- The sliding half of a dropper seatpost, carrying the saddle clamp on top. Datum: its foot face.
- It slides 170 mm through a bearing of 25.08 mm bore and a wiper, which reaches 261 mm up when lowered.
- A split bushing, 24 mm bore and 13.7 mm long, rides on it, centred at 10 mm.
- Two keys (4 × 35 × 2.7 mm, round ends) sit left and right, centred at 37.5 mm, outer faces 14.2 mm from the axis.
- Inside hangs a 21 mm cartridge. Its rim pushes up at 254 mm with 1150 N; a 9 mm boss stands 9.5 mm above, held by an M5 × 8 bolt and 15 × 1 mm washer fitted from above.
- Saddle cradles wedge in from both sides on a crosswise axis at 284 mm: 36° cones (18° a side), 30.5 mm across at 16.5 mm from the centre. An M6 bolt passes between them, 4 mm off that axis.
- Bending: 161 Nm fore and aft at 70 mm, 100,000 times.
- 20,000 a year, outdoors.

Tube and head are one 7075-T6 forging, because a joint at the neck would have to carry the saddle's bending. The forging is turned, deep drilled, milled, ground and hard anodised for wear.

A 25 mm outside and 21.4 mm bore clear the cartridge by 0.2 mm all round and leave a 1.8 mm wall. The section modulus is 710 mm³, so 161 Nm gives 227 MPa. That is well below yield, but the fatigue life needs a test. The bore is 254 mm deep, just under 12 diameters.

It ends at a 10 mm bulkhead that takes the cartridge's thrust. A 15.5 mm hole through the barrel's top lets the washer and bolt in. The barrel is 35 mm across and 33 mm wide, with a cone seat in each end and a 25 mm bore between them, so the clamp bolt can swing right round as the saddle tilts.

The key pockets leave only 0.8 mm of wall, but they lie at the sides, near the neutral axis.

CAD program (FreeCAD, mm):

```python
"""Upper tube."""

import FreeCAD as App
import Part
from FreeCAD import Vector
from math import asin, atan2, cos, hypot, radians, sin, tan

STANCHION_D = 25
KEY_L = 35
KEY_W = 4
KEY_FLOOR = 11.5
KEY_X = 37.5
KEY_POCKET = (KEY_L + 0.3, KEY_W + 0.03)
BAND_X = 3
BAND_L = 14
BAND_D = 24
HEAD, HEAD_D, HEAD_W = 284, 35, 33
NECK_X, NECK_D, NECK_ANGLE = HEAD - 19, 27.5, 30
RECESS_W, RECESS_DEPTH, RECESS_END = 20, 1, HEAD + 12
CONE_D, HEAD_BORE, CONE_ANGLE = 30.5, 25, 18
STANCHION_BORE, BULKHEAD, BULKHEAD_T, TOP_HOLE, ACCESS_D = 21.4, 254, 10, 9.4, 15.5
CONE_L = (CONE_D - HEAD_BORE) / 2 / tan(radians(CONE_ANGLE))

ORIGIN = Vector(0, 0, 0)
X, Y, Z = Vector(1, 0, 0), Vector(0, 1, 0), Vector(0, 0, 1)


def groove(x, width, d, root):
    """Profile points of a square groove centred on x."""
    return [(x - width / 2, d), (x - width / 2, root), (x + width / 2, root), (x + width / 2, d)]


def turned(profile):
    """The solid turned about the x axis from a profile of (x, diameter[, corner radius])."""
    points = [Vector(profile[0][0], 0, 0), *[Vector(p[0], p[1] / 2, 0) for p in profile], Vector(profile[-1][0], 0, 0)]
    piece = Part.Face(Part.makePolygon(points + points[:1])).revolve(ORIGIN, X, 360)
    for x, d, radius in (p for p in profile if len(p) == 3):
        corner = min(piece.Edges, key=lambda e: e.CenterOfMass.distanceToPoint(Vector(x, 0, 0)))
        piece = piece.makeFillet(radius, [corner])
    return piece


STANCHION_OUT = [(0, STANCHION_D - 1), (1, STANCHION_D), *groove(BAND_X + BAND_L / 2, BAND_L, STANCHION_D, BAND_D), (NECK_X - 2.5, STANCHION_D, 5), (NECK_X, NECK_D)]


def forged_head():
    """Neck and barrel, with stock on the barrel's ends."""
    width, core, reach, neck = HEAD_W + 6, HEAD_D / 2 - RECESS_DEPTH, HEAD - NECK_X, NECK_D / 2 + 0.2
    slope = asin(core / hypot(reach, neck)) - atan2(neck, reach)
    x, z = HEAD - core * sin(slope), core * cos(slope)
    # the recessed flanks run straight down into the neck's cone
    y = 0.5 - width / 2
    top, bottom = Vector(x, y, z), Vector(x, y, -z)
    flanks = Part.makePolygon([top, Vector(NECK_X - 1, y, neck), Vector(NECK_X - 1, y, -neck), bottom])
    nose = Part.Arc(bottom, Vector(HEAD + core, y, 0), top).toShape()
    web = Part.Face(Part.Wire([*flanks.Edges, nose])).extrude(Vector(0, width - 1, 0))
    web = web.common(turned([(NECK_X, NECK_D), (NECK_X + 40, NECK_D + 80 * tan(radians(NECK_ANGLE)))]))

    # rectangle through the centres of the recess's corner radii
    a, b = 40 / 2 - 1.5, (RECESS_W - 6) / 2 - 1.5
    corners = [Vector(RECESS_END - 20 + i * a, j * b, 10) for i, j in ((-1, -1), (1, -1), (1, 1), (-1, 1), (-1, -1))]
    centres = Part.makePolygon(corners)
    recess = Part.makeLoft(
        [
            centres.makeOffset2D(1.5),
            centres.makeOffset2D(1.5 + 10 * tan(radians(25))).translated(Vector(0, 0, 10)),
        ],
        True,
        True,
    )
    barrel = Part.makeCylinder(HEAD_D / 2, width, Vector(HEAD, -width / 2, 0), Y)
    return barrel.cut(recess).cut(recess.mirror(ORIGIN, Z)).fuse(web)


seats = [(-HEAD_W / 2, CONE_D), (CONE_L - HEAD_W / 2, HEAD_BORE), (HEAD_W / 2 - CONE_L, HEAD_BORE), (HEAD_W / 2, CONE_D)]
floor = BULKHEAD + BULKHEAD_T
bore = [(0, STANCHION_BORE), (BULKHEAD, STANCHION_BORE), (BULKHEAD, TOP_HOLE), (floor, TOP_HOLE), (floor, ACCESS_D), (HEAD + HEAD_D / 2, ACCESS_D)]

# key pockets
r = KEY_POCKET[1] / 2
x1, x2 = KEY_X - KEY_POCKET[0] / 2 + r, KEY_X + KEY_POCKET[0] / 2 - r
p1, p2 = Vector(x1, -KEY_FLOOR, -r), Vector(x2, -KEY_FLOOR, -r)
p3, p4 = Vector(x2, -KEY_FLOOR, r), Vector(x1, -KEY_FLOOR, r)
slot = Part.Wire([
    Part.LineSegment(p1, p2).toShape(),
    Part.Arc(p2, Vector(x2 + r, -KEY_FLOOR, 0), p3).toShape(),
    Part.LineSegment(p3, p4).toShape(),
    Part.Arc(p4, Vector(x1 - r, -KEY_FLOOR, 0), p1).toShape(),
])
pocket = Part.Face(slot).extrude(Vector(0, -2, 0))

result = (
    forged_head()
    .common(Part.makeBox(50, HEAD_W, 50, Vector(HEAD - 25, -HEAD_W / 2, -25)))
    .fuse(turned(STANCHION_OUT))
    .cut(turned(seats).rotated(ORIGIN, Z, 90).translated(Vector(HEAD, 0, 0)))
    .cut(turned(bore))
    .cut(pocket)
    .cut(pocket.mirror(ORIGIN, Y))
    .removeSplitter()
)
Part.show(result)
```
